All power, signals, gas and air enter our robot arm through one plate, which closes the sloping end of a cast box. Hire crews plug and unplug here every week, often roughly.

The datum is the plate's centre, x across and y up the slope. The box's end face is about 150 by 110 mm, with an opening of 130 by 90 mm (corner radius 16) and four M4 threads at x ±67, y ±40. A gasket lies between.

The plate carries two size 10B sockets. Each has a flange of 93 by 43 mm, a body of 64 by 34 mm that passes through the plate, and four M4 screws on 83 by 32 mm. It also carries two M14×1 hose unions, 17 mm across flats, which reach 8 mm behind it.

The place must stay splash-proof. Volume: 300 a year.

Rough plugging loads the threads, and loose nuts behind the plate could not be held once it is on the box. The plate is therefore steel, 4 mm thick, and tapped itself: M4 gets one diameter of thread and M14×1 four turns. It is laser-cut from DC01, tapped, and powder coated with threads and seating face masked.

The outline is 148 by 108 mm, just inside the box's edge. The sockets sit at y ±25, which leaves 7 mm between their flanges. Their cut-outs are 66 by 35 mm, so the bodies have 1 mm of play at each end and 0.5 mm above and below.

The unions stand at x 57.2, y ±22. There a hexagon clears the socket flange by 0.9 mm even at its corners, and the thread behind clears the box's opening by 0.8 mm. Four 4.5 mm holes take the fixing screws.

The part in CadQuery (millimetres):

```python
"""Connector plate."""

import cadquery as cq


def corners_of(length, width, x=0, y=0):
    return tuple((x + i * length / 2, y + j * width / 2) for i, j in ((1, 1), (-1, 1), (-1, -1), (1, -1)))


CLEARANCE = {2: 2.4, 3: 3.4, 4: 4.5, 5: 5.5, 6: 6.6, 8: 9, 10: 11, 12: 13.5}

UNION_THREAD = 14
BOX_HALF = 75
PLATE_THICK = 4
PLATE_OUTLINE = (2 * BOX_HALF - 2, 108)
PLATE_SCREWS = corners_of(134, 80)
SCREW_SIZE = 4
SOCKET_PLACES = ((0, 25), (0, -25))
SOCKET_HOLES = corners_of(83, 32)  # size 10B bulkhead housing
SOCKET_CUTOUT = (66, 35)
SOCKET_SCREWS = tuple((x + u, y + v) for u, v in SOCKET_PLACES for x, y in SOCKET_HOLES)
PLATE_UNIONS = ((57.2, 22), (57.2, -22))


cutouts = (
    cq.Workplane("XY")
    .pushPoints(SOCKET_PLACES)
    .rect(*SOCKET_CUTOUT)
    .extrude(PLATE_THICK)
    .edges("|Z")
    .fillet(2)
)

plate = (
    cq.Workplane("XY")
    .box(*PLATE_OUTLINE, PLATE_THICK, centered=(True, True, False))
    .edges("|Z")
    .fillet(4)
    .faces(">Z")
    .workplane(origin=(0, 0, PLATE_THICK))
    .pushPoints(PLATE_SCREWS)
    .hole(CLEARANCE[SCREW_SIZE])
    .pushPoints(SOCKET_SCREWS)
    .hole(SCREW_SIZE)
    .pushPoints(PLATE_UNIONS)
    .hole(UNION_THREAD)
    .cut(cutouts)
)

result = plate
```
